A robot's battery stands up through its deck and needs a lid that comes off by hand. Heights are above the deck, in mm.

- Battery: 130 long, 146 wide, top at 34. A plug stands 10 out of its front. Foam pads, 3 thick, press it down from the lid.
- Four M5 nuts in the deck, 105 apart lengthwise and 180 across. Their thread begins 3.6 below the deck's top. The battery's centre lies 7.5 behind theirs. Thumb screws: head 20 across, 22 tall, thread 20 long.
- The lid rests on a foam seal that is 1 thick when squeezed.
- Posts at both sides leave 200 between them. Behind, there is room up to 56 past the rear nuts.
- A cable guide hangs over the rear at height 80, from 25 behind the rear nuts. The lid must lift over the battery beneath it, and then slide forward from under it, over the end of a cable plug that stands 38 high in front.
- It holds down a 3.6 kg battery when the robot is knocked or tilted. Rain and hosing, IP65.
- 150 a year.

Height decides this lid. The battery's top lies at 34 mm, but the plug in front reaches 38 mm. To pass between that and the guide at 80 mm the lid may be 42 mm tall at most. It is 38 mm. Inside, the roof lies 2 mm above the battery, so the 3 mm pads are squeezed by a third and hold it down.

It is milled from 6061-T6 plate, 183 × 196 mm, as one piece without seams. Roof and walls are 3 mm.

The thumb screws stand outside the sealed room, in four notches in the sides. Each notch is 50 mm wide, which leaves 15 mm before and behind the knob, and the front pair runs out through the front. A finger needs about 15 mm: a 28 mm notch would leave it 4 mm, and the lid would not come off by hand. On its inner side the knob has only 1 mm, as the battery's room lies there, so it is gripped before and behind. Each notch's floor is a 9 mm lug. With the 1 mm seal this leaves 10 mm of thread below the deck's top, of which 6.4 mm sits in the nut. That is 1.3 times the thread's diameter, and enough. The knobs end below the roof and catch on nothing. The room inside follows the notches at the same 3 mm wall, and the flat rim presses on the foam all round.

The model, in OpenSCAD:

```openscad
/*
Rear box. The battery's lid.

z = 0 is its underside, 1 mm above the deck. x runs to the rear, with the front nuts at 625; y = 0 is the middle.
*/

$fn = 96;
eps = 0.01;

BOX_X = [600, 783];
BOX_HALF = 98;
BOX_H = 38;
BOX_WALL = 3;
BOX_NOTCH_R = 25;  // the notches leave a finger 15 before and behind each knob
BOX_LUG = 9;
BOX_SCREWS = [for (x = [625, 730], s = [-1, 1]) [x, s * 90]];
CLEAR_5 = 5.5;

x0 = BOX_X[0] + BOX_WALL;
x1 = BOX_X[1] - BOX_WALL;
beside = BOX_NOTCH_R + BOX_WALL;  // from a screw to the room beside its notch

module rounded(x0, x1, y0, y1, r) {
    translate([x0 + r, y0 + r])
        offset(r = r)
            square([x1 - x0 - 2 * r, y1 - y0 - 2 * r]);
}

// Extrudes a 2D shape from z0 to z1.
module prism(z0, z1) {
    translate([0, 0, z0])
        linear_extrude(height = z1 - z0)
            children();
}

module notch(x, y) {
    start = x > BOX_SCREWS[0][0] ? x - BOX_NOTCH_R : BOX_X[0] - 20;  // the front pair runs out through the front
    inner = y - sign(y) * 11;
    prism(BOX_LUG, BOX_H + eps)
        rounded(start, x + BOX_NOTCH_R, min(inner, 2 * y), max(inner, 2 * y), 10);
}

module rooms() {
    prism(-eps, BOX_H - BOX_WALL) {
        rounded(x0, x1, -BOX_HALF + 22, BOX_HALF - 22, 9);
        rounded(BOX_SCREWS[0][0] + beside, BOX_SCREWS[2][0] - beside,
                BOX_WALL - BOX_HALF, BOX_HALF - BOX_WALL, 9);
        rounded(BOX_SCREWS[2][0] + beside, x1,
                BOX_WALL - BOX_HALF, BOX_HALF - BOX_WALL, 9);
    }
}

difference() {
    prism(0, BOX_H)
        rounded(BOX_X[0], BOX_X[1], -BOX_HALF, BOX_HALF, 4);
    for (p = BOX_SCREWS)
        notch(p[0], p[1]);
    rooms();
    for (p = BOX_SCREWS)
        translate([p[0], p[1], -eps])
            cylinder(d = CLEAR_5, h = BOX_LUG + 2 * eps);
}
```
